Twelve a year: the worm that raises a crawler's body and must hold it there with the motor off. It runs greased in a dry housing.

It drives a bronze wheel of module 1.5 with 20 teeth, right hand, at 23.5 mm centre distance. Peak wheel torque is 14 N m. Put the datum on the worm's axis over the wheel's centre, positive toward the motor. Ball thrust bearings stand against shoulders at -7.5 mm (6 mm bore) and 16.5 mm (8 mm bore). Beyond them are drawn-cup needle bearings without inner rings: 6 mm from -18.6 to -12.6, and 8 mm from 22.25 to 30.25.

The gearmotor's 5 mm shaft reaches in to 9.5 mm and has a 2 mm cross pin, 12 mm long, at 12.5 mm. No thrust may reach the gearhead.

Holding without power decides the thread: one start on a 17 mm pitch diameter gives a lead angle of atan(1.5 / 17) = 5 degrees, which the wheel can't drive back while friction exceeds 0.09. Greased steel on bronze has about 0.1 to 0.15 at rest, so a standing crawler keeps its body up. Jolts can bring it below 0.09, and then the worm alone may let the body sink. Before delivery, a loaded body must stay up with its motor off while the crawler is shaken; if it sinks, the motor needs a brake.

The needles run straight on the journals, so these must be hard and ground. I turn the worm from 16MnCr5, case-harden it, then grind the journals to 5.996 and 7.996 mm. A grinding wheel can't reach into a sharp corner at a shoulder, and what it leaves there can hold the thrust bearing's washer off. So each journal has a relief at its shoulder, 1 mm wide and 0.2 mm deep, turned before hardening. Both reliefs end over 4 mm short of the needles, and the bored 8 mm journal keeps a wall of 1.25 mm there. The thread is 15 mm long and 20 mm over its tips, with chamfered ends.

Wheel load pushes along the worm with 14 / 0.015 = 933 N, and the shoulders pass it to the thrust bearings. The motor's shaft enters a 5.1 mm bore. Its pin drives in a cross slot, 2.1 mm wide and 3.7 mm long, so the worm can shift 0.8 mm either way without pushing on the gearhead. The slot lies in the 13.2 mm neck, so the thin-walled 8 mm journal carries no torque.

The model, in CadQuery:

```python
"""Worm."""

import cadquery as cq
from math import acos, atan2, cos, degrees, hypot, pi, radians, sin, sqrt, tan

LINK = 39
CRANK_PIN = (4, 28)
ROD_LENGTH = 75
BODY_ANGLE, BODY_FLAT, BODY_UPRIGHT = 28.8, -3.2, 86
LEAD = 0.4
WORM_MODULE = 1.5
WHEEL_TEETH = 20
WORM_PITCH_D = 17
WORM_LENGTH = 15
CARRIER_X = (-18.5, 24)
PLATE_T = 8


def polar(radius, angle, origin=(0, 0)):
    return origin[0] + radius * cos(radians(angle)), origin[1] + radius * sin(radians(angle))


def bearing_of(a, b):
    return degrees(atan2(b[1] - a[1], b[0] - a[0]))


def rotated(point, angle, origin=(0, 0)):
    return polar(hypot(*point), bearing_of((0, 0), point) + angle, origin)


def link_slope(body_angle):
    """The slope of the links that carry the crawler's body; here it only serves to draw the thread in mesh with the wheel."""
    x, y = rotated(CRANK_PIN, body_angle)
    return degrees(acos((x + sqrt(ROD_LENGTH**2 - y**2)) / (2 * LINK)))


SLOPE = link_slope(BODY_ANGLE)
SHAPE_NOW = BODY_ANGLE + SLOPE
SHAPE_RANGE = [round(a + link_slope(a) - SHAPE_NOW, 1) for a in (BODY_FLAT, BODY_UPRIGHT)]
WORM_LEAD = pi * WORM_MODULE  # a lead angle of 5 degrees, which locks itself while friction exceeds 0.09


def turned(section):
    """A half section on XZ, revolved about Z."""
    return cq.Workplane("XZ").polyline(section).close().revolve(360, (0, 0), (0, 1))


WORM_TIP, WORM_ROOT = WORM_PITCH_D / 2 + WORM_MODULE, WORM_PITCH_D / 2 - 1.2 * WORM_MODULE
TIP_JOURNAL, WORM_JOURNAL, WORM_ENDS, WORM_SHOULDER, WORM_NECK_R = 6, 8, (-18.3, 30.2), 16.5, 6.6
JOURNAL_RELIEF_W, JOURNAL_RELIEF_DEPTH = 1, 0.2  # at each thrust shoulder, turned before hardening: the grinding wheel runs out here
SHAPE_SHAFT_LENGTH = 22.5
WORM_BORE = 5.1
WORM_PIN_AT = 12.5
WORM_PIN_D = 2
WORM_SLIDE = 0.8
WORM_BORE_DEPTH = WORM_ENDS[1] - (CARRIER_X[1] + PLATE_T - SHAPE_SHAFT_LENGTH) + 1
WORM_GAP_ROOT = WORM_LEAD / 2 + 0.02 - 2.4 * WORM_MODULE * tan(radians(20))
WORM_START = WORM_LEAD * ((90 - SHAPE_RANGE[1]) * WHEEL_TEETH / 360 - 3.75)  # a tooth stands in the worm's gap


def worm_section():
    tip, journal, half = TIP_JOURNAL / 2 - 0.002, WORM_JOURNAL / 2 - 0.002, WORM_LENGTH / 2
    tip_floor, journal_floor = TIP_JOURNAL / 2 - JOURNAL_RELIEF_DEPTH, WORM_JOURNAL / 2 - JOURNAL_RELIEF_DEPTH
    return [
        (0, WORM_ENDS[0]),
        (tip - LEAD, WORM_ENDS[0]),
        (tip, WORM_ENDS[0] + LEAD),
        (tip, -half - JOURNAL_RELIEF_W),
        (tip_floor, -half - JOURNAL_RELIEF_W),
        (tip_floor, -half),
        (WORM_TIP - 1.5, -half),
        (WORM_TIP, -half + 1.5),
        (WORM_TIP, half - 1.5),
        (WORM_TIP - 1.5, half),
        (WORM_NECK_R, half),
        (WORM_NECK_R, WORM_SHOULDER),
        (journal_floor, WORM_SHOULDER),
        (journal_floor, WORM_SHOULDER + JOURNAL_RELIEF_W),
        (journal, WORM_SHOULDER + JOURNAL_RELIEF_W),
        (journal, WORM_ENDS[1] - LEAD),
        (journal - LEAD, WORM_ENDS[1]),
        (0, WORM_ENDS[1]),
    ]


def worm_slot():
    width = WORM_PIN_D + 0.1
    return (
        cq.Workplane("XY")
        .box(width, 2 * WORM_TIP, width + 2 * WORM_SLIDE)
        .edges("|Y")
        .fillet(0.9)
        .translate((0, 0, WORM_PIN_AT))
    )


flank = (WORM_TIP + 0.5 - WORM_ROOT) * tan(radians(20))
one_turn = (
    cq.Workplane("XZ")
    .polyline([
        (WORM_ROOT, -WORM_GAP_ROOT / 2),
        (WORM_TIP + 0.5, -WORM_GAP_ROOT / 2 - flank),
        (WORM_TIP + 0.5, WORM_GAP_ROOT / 2 + flank),
        (WORM_ROOT, WORM_GAP_ROOT / 2),
    ])
    .close()
    .sweep(cq.Wire.makeHelix(WORM_LEAD, WORM_LEAD, WORM_ROOT), isFrenet=True)
)

worm = turned(worm_section())
for k in range(5):
    worm = worm.cut(one_turn.translate((0, 0, WORM_START + k * WORM_LEAD)))

# a blind bore with the drill's point
bore_floor = WORM_ENDS[1] - WORM_BORE_DEPTH
bore = turned([
    (0, WORM_ENDS[1]),
    (WORM_BORE / 2, WORM_ENDS[1]),
    (WORM_BORE / 2, bore_floor),
    (0, bore_floor - 0.3 * WORM_BORE),
])
worm = worm.cut(bore).cut(worm_slot())

result = worm
```
